The robot's position sensors keep their count from a small backup cell, which is changed from outside while the robot stays bolted down. This lid closes the cell's window in the rear panel and carries the cell, so that both come out together.

From the window's centre, x across and y up: the window is 26 × 78 mm. The panel has M4 threads at (0, ±46), cut right through it. The cell's holder is 18 × 74 mm, with holes for M3 at (0, ±33) and a 3 mm base, and it hangs inward through the window. A soft gasket lies between lid and panel. Neighbouring screws and couplings leave 28 mm free to either side; the panel ends 77 mm above and below.

IP54, 300 a year. The cell weighs next to nothing.

A flat plate does both jobs, so I laser-cut it from 3 mm mild steel and powder-coat it.

It measures 40 × 108 mm. That covers the window by 7 mm at the sides and 15 mm at the ends, enough land for the gasket, and it stays 8 mm clear of the nearest screw. The corners are rounded to 6 mm for the hand.

Two 4.5 mm holes take the M4 screws at ±46 mm. Both lie outside the window, so they press directly on the gasket's wide ends.

The holder is screwed to the inner face, into M3 threads cut right through the plate. Three millimetres give six turns of thread, plenty for a cell. An M3 × 6 screw through the 3 mm base ends flush outside. Those two threads do pass through the lid, so their screws need thread lock as a seal. So do the two M4 screws: their threads pass through the panel, and the gasket doesn't close the gap round a screw.

CAD program (build123d, mm):

```python
"""Battery cover."""

import math
from types import SimpleNamespace as Sizes
from build123d import *

SLOT_PLAY = 0.5  # a dowel beside a pilot takes only torque, so it stands in a radial slot
GROOVE_WIDTH = 4
SHEET = 3
X, Y, Z = Vector(1, 0, 0), Vector(0, 1, 0), Vector(0, 0, 1)
ADD = Mode.ADD
CUT = Mode.SUBTRACT
PITCH = {3: 0.5, 4: 0.7, 5: 0.8, 6: 1, 8: 1.25, 10: 1.5, 12: 1.75, 16: 2}
CLEARANCE = {3: 3.4, 4: 4.5, 5: 5.5, 6: 6.6, 8: 9, 10: 11, 12: 13.5, 16: 17.5}
LEAD_IN, DRILL_POINT = 0.8, 118


def outline(*corners):
    """A polygon; a third number rounds that corner."""
    with BuildSketch(mode=Mode.PRIVATE) as sketch:
        Polygon(*[corner[:2] for corner in corners], align=None)
        for x, y, *radius in corners:
            if radius:
                fillet(sketch.vertices().sort_by_distance((x, y, 0))[0], radius[0])
    return sketch.sketch


def oblong(x0, x1, y0, y1, *radius):
    return outline((x0, y0, *radius), (x1, y0, *radius), (x1, y1, *radius), (x0, y1, *radius))


def prism(sketch, axis, start, end, mode=ADD, draft=0, edge=0):
    """Extrudes a sketch along X (drawn in y, z), Y (x, z) or Z (x, y), with draft toward its end and a radius round that end."""
    plane, way = {"X": (Plane.YZ.offset(start), X), "Y": (Plane.XZ.offset(-start), Y), "Z": (Plane.XY.offset(start), Z)}[axis]
    way = way * math.copysign(1, end - start)
    solid = Solid.extrude(plane * sketch.face(), way * abs(end - start))
    if draft:
        solid = solid.draft([face for face in solid.faces() if abs(face.normal_at().dot(way)) < 0.5], Plane(plane.origin, z_dir=way), draft)
    if edge:
        solid = solid.fillet(edge, solid.faces().sort_by(Axis((0, 0, 0), way))[-1].edges())
    add(solid, mode=mode)


def spin(profile, place=Location(), mode=ADD):
    """Revolves a profile of (radius, height) about the z of a place, or of several."""
    with Locations(*(place if isinstance(place, list) else [place])):
        add(Solid.revolve(Plane.XZ * outline(*profile).face(), 360, Axis.Z), mode=mode)


def cut(name, kind, places, d, depth, through=False, cored=0, pitch=None):
    """A machined feature. face and flat take stock off above their place; bore, counterbore, undercut, countersink, groove, slot, drill, ream and tap go down from it."""
    return Sizes(name=name, kind=kind, places=places if isinstance(places, list) else [places], d=d, depth=depth, through=through, cored=cored, pitch=pitch or PITCH.get(d))


def dowel_slot(d):
    """Grips a dowel along y and leaves it free along x."""
    return oblong(-d / 2 - SLOT_PLAY, d / 2 + SLOT_PLAY, -d / 2, d / 2, d / 2 - SLOT_PLAY)


def machine(cuts):
    point = 1 / math.tan(math.radians(DRILL_POINT / 2))
    for c in cuts:
        if c.kind == "flat":
            with Locations(*c.places):
                prism(oblong(-c.d[0] / 2, c.d[0] / 2, -c.d[1] / 2, c.d[1] / 2, 10), "Z", 0, c.depth, CUT)
            continue
        if c.kind == "slot":
            with Locations(*c.places):
                prism(dowel_slot(c.d), "Z", -c.depth, 0, CUT)
            continue
        r, deep = c.d / 2, -c.depth
        if c.kind == "face":
            profile = [(0, c.depth), (r, c.depth), (r, 0), (0, 0)]
        elif c.kind == "bore":
            profile = [(0, 0), (r + LEAD_IN, 0), (r, -LEAD_IN), (r, deep), (0, deep)]
        elif c.kind == "countersink":
            profile = [(0, 0), (r, 0), (0, -r)]
        elif c.kind == "groove":
            profile = [(r + side * GROOVE_WIDTH / 2, z) for side, z in ((-1, 0), (1, 0), (1, deep), (-1, deep))]
        elif c.through or c.kind in ("counterbore", "undercut"):
            profile = [(0, 0), (r, 0), (r, deep), (0, deep)]
        elif c.kind == "drill":
            profile = [(0, 0), (r, 0), (r, deep), (0, deep - r * point)]
        else:
            core, bottom = pilot_hole(c)
            profile = [(0, 0), (r, 0), (r, deep), (core / 2, deep), (core / 2, -bottom), (0, -bottom - core / 2 * point)]
        spin(profile, c.places, CUT)


def pilot_hole(c):
    """Diameter and depth of the drill that goes before a tap or reamer."""
    return (c.d - c.pitch, c.depth + 3 * c.pitch) if c.kind == "tap" else (c.d - (0.25 if c.d > 6 else 0.15), c.depth + 2)


def pierced(shape, holes=(), windows=()):
    """holes: (diameter, [(x, y), ...])"""
    with BuildSketch(mode=Mode.PRIVATE) as sketch:
        add(shape)
        for d, centres in holes:
            with Locations(*centres):
                Circle(d / 2, mode=CUT)
        for window in windows:
            add(window, mode=CUT)
    return sketch.sketch


BATTERY_COVER_HOLES = [(0, -46), (0, 46)]
BATTERY_HOLES = [(0, -33), (0, 33)]
BATTERY_COVER_CUTS = [cut("holder screws", "tap", [Pos(x, y, SHEET) for x, y in BATTERY_HOLES], 3, SHEET, through=True)]


def battery_cover_outline():
    return pierced(oblong(-20, 20, -54, 54, 6), [(CLEARANCE[4], BATTERY_COVER_HOLES)])


sketch = battery_cover_outline()
thickness = SHEET
cuts = BATTERY_COVER_CUTS

with BuildPart() as plate:
    extrude(sketch, amount=thickness, dir=Z)
    machine(cuts)

result = plate.part
```
